A lid closes an electronics box on a firefighting robot, and needs a seal good for IP67. The box has a ledge round its opening, sunk 2 mm below the rim. The ledge runs from a 74 × 140 mm opening with 8 mm corner radii out to 80 × 146 mm with 11 mm radii.

The lid is flat, 4 mm aluminium, held by four M4 screws near its corners, and it comes down onto the rim. The longest stretch between screws is 150 mm. The lid is taken off for service with the box standing upright, so the seal must not drop out. Rain, hose water and warmth from fires. 60 a year.

With four screws and up to 150 mm between them, a solid rubber seal would bow the lid and leak midway. Soft sponge seals at a small force. I choose closed-cell EPDM, which doesn't soak up water and stands weather and warmth.

The outline fills the ledge exactly, a frame 3 mm wide. The sheet is 3 mm thick, and the lid closes it to 2 mm, a squeeze of a third. The rim stops the lid there, so nobody can crush the sponge by over-tightening.

It is cut from sheet with adhesive on one side. The adhesive holds it on the ledge while the lid is off, and steadies a narrow frame that would otherwise twist as it is laid in.

The part in CadQuery (millimetres):

```python
"""Control gasket."""

import cadquery as cq

FOAM_T = 3
LEDGE = 3
BOX_SIZE = (84, 162, 56)


def control_room(wider=0):
    return (
        cq.Workplane("XY")
        .rect(BOX_SIZE[0] - 10 + 2 * wider, BOX_SIZE[1] - 22 + 2 * wider)
        .extrude(FOAM_T)
        .edges("|Z")
        .fillet(8 + wider)
    )


gasket = control_room(LEDGE).cut(control_room())

result = gasket
```
